At the nose of a wafer gripper a small plastic roller presses on the wafer's rim with 3.6 N and has to roll freely along it; this part is its axle. The roller's underside is the datum: it is 2.9 mm high, with a 3.5 mm bore and a recess in its underside, 6 mm across and 0.6 mm deep. Above it lies a plastic tongue 1.7 mm thick, with a countersunk 2.4 mm hole on the roller's axis. The gripper's blade passes only 0.3 mm below the roller, so nothing may stick out there. No lubricant is allowed so close to the wafer. Each robot has two grippers, which makes 400 parts a year.

With 0.3 mm below the roller, there is no room for a screw head or nut. The axle therefore has its own thin flange and is held from above.

The flange is 5.5 mm across and 0.6 mm thick. It lies in the roller's recess, flush with the underside, and carries the roller. The barrel is 3.44 mm across, 0.06 mm less than the bore. The whole bush is 3.0 mm high, so when it is pulled up against the tongue, the roller keeps 0.1 mm of end play and can't be clamped.

An M2 thread runs through it. An M2 x 4 screw through the 1.7 mm tongue engages 2.3 mm and stays inside.

The pressure is only 3.6 / (3.44 x 2.3) = 0.5 MPa, so plastic on passivated stainless runs dry. The bush is turned, drilled and tapped from 304 bar in one chucking.

The model, in CadQuery:

```python
"""Roller bush."""

import cadquery as cq

PAD_H = 3.2
PUSH_GAP = 0.3
ROLLER_H, ROLLER_PLAY = PAD_H - PUSH_GAP, 0.1  # the pusher's nose rolls along the rim, so a wafer that lies aside is centred
ROLLER_BORE = 3.5
BUSH_FLANGE = 5.5
BUSH_FLANGE_T = 0.6
BUSH_H = ROLLER_H + ROLLER_PLAY
ROLLER_SCREW_D = 2

bush = (
    cq.Workplane("XY")
    .circle(BUSH_FLANGE / 2)
    .extrude(BUSH_FLANGE_T)
    .union(cq.Workplane("XY").circle((ROLLER_BORE - 0.06) / 2).extrude(BUSH_H))
    .faces(">Z")
    .workplane()
    .hole(ROLLER_SCREW_D)  # tapped M2
)

result = bush
```
